Background: the arm of a parking barrier is made of hollow aluminium bars. Their open ends are sharp and let in rain.

What the closure must do:
- Cover the whole end: 100 x 45 mm, corners bevelled by 10 mm along the long side and 8 mm along the short one.
- Find its own place in the bar. The walls are 1.5 mm thick, and two webs of the same thickness cross the inside, 18 mm to each side of the middle.
- Allow for a few tenths of a millimetre of variation in the bar.
- Reach less than 15 mm into the bar: in one of them the elbow's round housing, 30 mm in diameter, crosses the middle cell with its axis 30 mm from the end.
- Stay white in sun and rain, and survive knocks from passers-by.
- Go on by hand, without screws.
- 2,000 a year.

At 2,000 a year a simple two-plate injection mould is justified, and ASA keeps its colour in sunlight.

The cap is a 2.5 mm flange in the bar's outline with a hollow plug behind it. The plug enters only the middle cell, between the webs. That cell is a plain rectangle of 34.5 x 42 mm, so one plug locates the cap both ways and the bevelled outer cells can be ignored. It is 0.6 mm smaller than the cell each way, which takes up the bar's variation; adhesive holds it.

The plug is 14 mm long, which leaves 1 mm to the elbow's housing. Its walls are 2 mm thick at the foot. That is 80% of the flange's thickness, where 50 to 60% is usual behind a visible face, so the plug's outline will show as a shallow sink mark on the outside. The mark does no harm to the cap's work; if it is unwelcome, the walls must come down to 1.5 mm before the mould is cut. It tapers by 0.5 degrees and the flange's edge by 2 degrees, so both leave the mould. The mould parts under the flange. A 0.8 mm radius inside the plug's foot softens the corner where a knock would start a crack.

The model, in OpenSCAD:

```openscad
// End cap.

$fn = 96;

BOOM_W = 100;
BOOM_T = 45;
BOOM_WALL = 1.5;
BOOM_BEVEL = [10, 8];
WEB_AT = 18;
CAP_T = 2.5;
PLUG_L = 14;
PLUG_PLAY = 0.6;

CAP_DRAFT = 2;
PLUG_DRAFT = 0.5;
PLUG_WALL = 2;
PLUG_R = 4;
HOLLOW_R = 2;
FLOOR_R = 0.8;
eps = 0.01;

x = BOOM_W / 2;
y = BOOM_T / 2;
a = BOOM_BEVEL[0];
b = BOOM_BEVEL[1];
outside = [
    [x, b - y], [x, y - b], [x - a, y], [a - x, y],
    [-x, y - b], [-x, b - y], [a - x, -y], [x - a, -y]
];

w = 2 * WEB_AT - BOOM_WALL - PLUG_PLAY;
h = BOOM_T - 2 * BOOM_WALL - PLUG_PLAY;

// Hull of one round child in each corner of a w by h rectangle
module corners(w, h, r) {
    hull()
        for (i = [-1, 1], j = [-1, 1])
            translate([i * (w / 2 - r), j * (h / 2 - r), 0])
                children();
}

module cap() {
    hull() {
        linear_extrude(eps)
            polygon(outside);
        translate([0, 0, CAP_T - eps])
            linear_extrude(eps)
                offset(delta = -CAP_T * tan(CAP_DRAFT))
                    polygon(outside);
    }
}

// The plug's wall thins towards its open end, from both sides
module plug() {
    corners(w, h, PLUG_R)
        translate([0, 0, -PLUG_L])
            cylinder(
                h = PLUG_L + eps,
                r1 = PLUG_R - PLUG_L * tan(PLUG_DRAFT),
                r2 = PLUG_R + eps * tan(PLUG_DRAFT)
            );
}

module hollow() {
    depth = PLUG_L + eps;
    steps = 24;
    // Round the floor inside the plug
    arc_x = HOLLOW_R + FLOOR_R * (tan(PLUG_DRAFT) - 1 / cos(PLUG_DRAFT));
    floor_arc = [
        for (i = [0:steps])
            let (t = i * (90 - PLUG_DRAFT) / steps)
                [arc_x + FLOOR_R * sin(t), FLOOR_R * (cos(t) - 1)]
    ];

    corners(w - 2 * PLUG_WALL, h - 2 * PLUG_WALL, HOLLOW_R)
        rotate_extrude()
            polygon(concat(
                [[0, 0]],
                floor_arc,
                [[HOLLOW_R + depth * tan(PLUG_DRAFT), -depth], [0, -depth]]
            ));
}

difference() {
    union() {
        cap();
        plug();
    }
    hollow();
}
```
